Where two lengths of busbar trunking meet, a folded steel cheek closes each side of the joint. Between the cheek's 12 mm deep inner rim and the end of the housing there is a gap of 4.5 mm, and dust and drips must not get through it (IP52).

The housing end is a bare edge of 1 mm sheet. Measured from the trunking's centre line it wanders between 67 and 75 mm as the side wall steps in and out. The cheek's rim spans 64 to 76 mm. Covers close the joint above and below, with inner faces 62 mm apart and an inside bend radius of 1.5 mm in their corners. The rim stops 3 mm short of the upper cover and 1.5 mm short of the lower one. Between the two cheeks' rims, a foam strip on each cover seals the housing's upper and lower edges.

The piece is fitted to the cheek before the joint is pushed on by hand, so it must yield easily. Indoor use, up to 35 °C plus some warmth from the bars. 8,000 a year.

A thin steel edge that wanders over 8 mm can't meet a narrow lip seal, so I use a flat strip as wide as the rim: 12 mm. The edge then lands on foam all along the side wall and sinks in.

Soft self-adhesive EPDM foam, 6 mm thick, is squeezed to 4.5 mm, a quarter of its thickness. That takes up an uneven cut without holding the joint apart: even if the whole 768 mm² face were loaded at 15 kPa, the force would be only 12 N.

The strip is 64 mm long, so that each cover squeezes its end by 1 mm. At 62 mm, the height between the covers, they wouldn't squeeze it at all, and corners rounded to follow their bend would leave a 1.5 mm notch open at each inner corner, where the covers are flat. So the corners are square, and at the two outer ones the soft foam gives way to the bend. Past the rim's ends, up to 3 mm of the fitted strip has no steel behind it; the housing's edge bears on it more lightly there. The outline is flat, so a cheap steel-rule die cuts it from sheet, and the adhesive holds it on the rim during assembly.

The model, in build123d:

```python
"""Cheek seal. Between a cheek's inner rim and the end of the housing.

z = 0 is the face on the rim and x runs along the joint's height. The origin lies 70 mm to the side of the trunking's centre line.
"""

from build123d import *

DRAFT = 0.6
HALF_H = 31
CHEEK_RIM = 12
CHEEK_SEAL_T = 6
END_SQUEEZE = 1  # by each cover


def pad(length, width, z0, z1, at=((0, 0),), r=0, mode=Mode.ADD, taper=DRAFT):
    """A moulded block or pocket that narrows from z0 to z1; round if it has no width."""
    foot = Plane((0, 0, z0), (1, 0, 0), (0, 0, z1 - z0))
    with BuildPart() as block:
        with BuildSketch(foot):
            if not width:
                Circle(length / 2)
            elif r:
                RectangleRounded(length, width, r)
            else:
                Rectangle(length, width)
        extrude(amount=abs(z1 - z0))
        if taper:
            draft(block.faces().filter_by(Axis.Z, reverse=True), foot, taper)
    with Locations(*at):
        add(block.part, mode=mode)


with BuildPart() as part:
    pad(2 * (HALF_H + END_SQUEEZE), CHEEK_RIM, 0, CHEEK_SEAL_T, taper=0)  # square corners leave no notch under the covers

result = part.part
```
